- Sits on a small motor's shaft and drives the first wheel of a servo gearbox.
- Datum: the motor's front face. Its boss rises 0.7 mm; the shaft ends at 1.85 mm.
- Shaft: 1.0 mm, with a knurl 1.08 mm over the crests on its last 1.0 mm.
- Wheel: 28 teeth, module 0.3, 20 degrees, shift -0.58, at 5.25 mm centres, lower face at 1.15 mm. Ratio 4:1.
- Room: a pocket 3.5 mm across, closed at 2.1 mm; the motor is fitted with the pinion already on it.
- 2.4 mN m at stall, 21,000 rpm unloaded.
- 60,000 a year, at a low price.

Seven teeth give the 4:1 ratio. At 20 degrees, so few teeth would be badly undercut, so the profile is shifted outwards by 0.58 module. The tip diameter is then 2.96 mm, which passes into the 3.5 mm pocket. The root circle is 1.7 mm and leaves 0.35 mm of metal round the shaft.

The load is small: 2.4 / 1.05 = 2.3 N at a tooth. Brass carries that, and it is soft enough for the shaft's knurl to bite into the plain 1.0 mm bore. No key or glue is needed.

The pinion is 1.0 mm long, as long as the knurl. It ends flush with the shaft, clears the motor's boss by 0.15 mm and overlaps the wheel by 0.7 mm. It is turned and drilled from rod, then hobbed straight through.

The part in build123d (millimetres):

```python
"""Motor pinion. Origin: the middle of its lower face, 0.85 mm above the motor's front face."""

from math import acos, cos, pi, radians, sin, tan
from typing import NamedTuple
from build123d import *

class Teeth(NamedTuple):
    count: int
    module: float
    pressure_angle: float
    shift: float
    tip_d: float
    backlash: float = 0.0


def stage(pinion_teeth, wheel_teeth, module, pressure_angle, shift, relief, backlash):
    """Pinion, wheel and centre distance. The shift works against undercut of the pinion, and the relief keeps a land on its tips."""
    pinion = Teeth(pinion_teeth, module, pressure_angle, shift, round(module * (pinion_teeth + 2 * (1 + shift - relief)), 2))
    wheel = Teeth(wheel_teeth, module, pressure_angle, -shift, round(module * (wheel_teeth + 2 * (1 - shift)), 2), backlash)
    return pinion, wheel, module * (pinion_teeth + wheel_teeth) / 2


FAST_TEETH = {"module": 0.3, "pressure_angle": 20, "shift": 0.58, "relief": 0.14}  # they would be finer, but this is the smallest hob
MOTOR_PINION, FIRST_WHEEL, MOTOR_CENTRES = stage(7, 28, **FAST_TEETH, backlash=0.03)
MOTOR_PINION_L = 1.0
MOTOR_SHAFT_D = 1.0
UP = (Align.CENTER, Align.CENTER, Align.MIN)


def tooth_plan(teeth):
    """Involute teeth with round roots, the first of them on +X."""
    count, module, pressure_angle, shift, tip_d, backlash = teeth
    alpha, pitch_r = radians(pressure_angle), module * count / 2
    base_r, root_r, tip_r = pitch_r * cos(alpha), pitch_r - module * (1.25 - shift), tip_d / 2
    thickness = module * (pi / 2 + 2 * shift * tan(alpha)) - backlash

    def half_angle(r):
        roll = acos(min(base_r / r, 1))
        return thickness / (2 * pitch_r) + tan(alpha) - alpha - tan(roll) + roll

    def at(r, angle):
        return r * cos(angle), r * sin(angle)

    radii = [base_r + (tip_r - base_r) * f for f in (0, 0.03, 0.12, 0.3, 0.6, 1)]
    land, foot, step = half_angle(tip_r), half_angle(base_r), 2 * pi / count
    with BuildLine() as tooth:
        for side in (-1, 1):
            Spline([at(r, side * half_angle(r)) for r in radii])
        ThreePointArc(at(tip_r, -land), at(tip_r, 0), at(tip_r, land))
        ThreePointArc(at(base_r, foot), at(root_r, step / 2), at(base_r, step - foot))
    with BuildSketch() as sketch:
        add(Face(Wire([edge.rotate(Axis.Z, 360 * k / count) for k in range(count) for edge in tooth.edges()])))
    return sketch.sketch


with BuildPart() as part:
    extrude(tooth_plan(MOTOR_PINION), amount=MOTOR_PINION_L)
    Cylinder(MOTOR_SHAFT_D / 2, MOTOR_PINION_L, align=UP, mode=Mode.SUBTRACT)

result = part.part
```
